- Purpose: hold a starter rotor on its post and work its two pawls. It must lag behind when the rotor starts to turn either way, then go round with it.
- Datum: post axis and mid-plane of the post's groove, mm.
- Groove: 9.7 diameter, 1.6 wide, under an 11.5 head with a lead-in cone. The clip goes on over the head.
- Washer below: top face at −1.05.
- Pawls: pivots at (−10, 7.2) and (10, −7.2), tops at −1.16. Each has a 3.3 peg rising to +1.84, at (−2.2, 11) and (2.2, −11) when folded.
- As the rotor turns clockwise, the pawls must swing 23° anticlockwise within 60° of lag. On the return they must fold, and stay folded under vibration.
- Flywheel teeth pass at 20 radius.
- Sawdust, oil; 10,000 starts. 100,000 a year.

Retaining, braking and steering can all be done by one bent wire. I use 1.3 mm spring steel, which opens over the head and closes into the 1.6 mm groove. All bends lie in one plane, so a wire former makes it in one go. Stress relief and blackening follow.

Two opposite jaws, 5.5 mm in centre-line radius, seat on the groove. They are formed slightly tighter than that, so they grip and give the lag. The grip is an estimate of about 5 N and needs a test.

From each jaw the wire runs out into a loop round a peg. At rest the peg sits in a bend of 2.5 mm, which keeps the pawl folded. As the rotor turns, the inner leg pushes the peg from 11.2 to 14.4 mm radius. After 54° it stops at (8.6, 11.6), just short of the loop's end. The loops reach 17.9 mm, clear of the teeth.

CAD program (CadQuery, mm):

```python
"""Friction clip."""

import math
import cadquery as cq

CLIP_GROOVE_D = 9.7
PEG = (-2.2, 11)
PEG_D = 3.3
WIRE_D, LOOP, LOOP_R = 1.3, (8.8, 11.8), 2.55
JAW_R, PEG_SEAT_R = (CLIP_GROOVE_D + WIRE_D) / 2, (PEG_D + WIRE_D) / 2 + 0.2
CLIP_BENDS = [(-7, 9.3, 0), (*PEG, -PEG_SEAT_R), (*LOOP, -LOOP_R), (0, 0, JAW_R), (-5.5, -5.75, -2), (-LOOP[0], -LOOP[1], LOOP_R),
              (-PEG[0], -PEG[1], PEG_SEAT_R), (0, 0, JAW_R), (7.5, 1.6, -2), (6.4, 3.5, 0)]


def polar(r, angle):
    return r * math.cos(math.radians(angle)), r * math.sin(math.radians(angle))


def straights(bends):
    """The straights (from, to) that lead from each bend's circle to the next."""
    runs = []
    for (x0, y0, r0), (x1, y1, r1) in zip(bends, bends[1:]):
        lean = math.asin(round((r1 - r0) / math.hypot(x1 - x0, y1 - y0), 9))
        heading = math.degrees(math.atan2(y1 - y0, x1 - x0) - lean)
        runs.append((cq.Vector(x0, y0) + cq.Vector(*polar(r0, heading - 90)),
                     cq.Vector(x1, y1) + cq.Vector(*polar(r1, heading - 90))))
    return runs


def centre_line(runs):
    start, end = runs[0]
    line = cq.Workplane("XY").moveTo(start.x, start.y).lineTo(end.x, end.y)
    for start, end in runs[1:]:
        line = line.tangentArcPoint((start.x, start.y), relative=False).lineTo(end.x, end.y)
    return line.wire()


runs = straights(CLIP_BENDS)
path = centre_line(runs)
start, end = runs[0]
clip = (
    cq.Workplane(cq.Plane(origin=start, xDir=(0, 0, 1), normal=end - start))
    .circle(WIRE_D / 2)
    .sweep(path)
)

result = clip
```
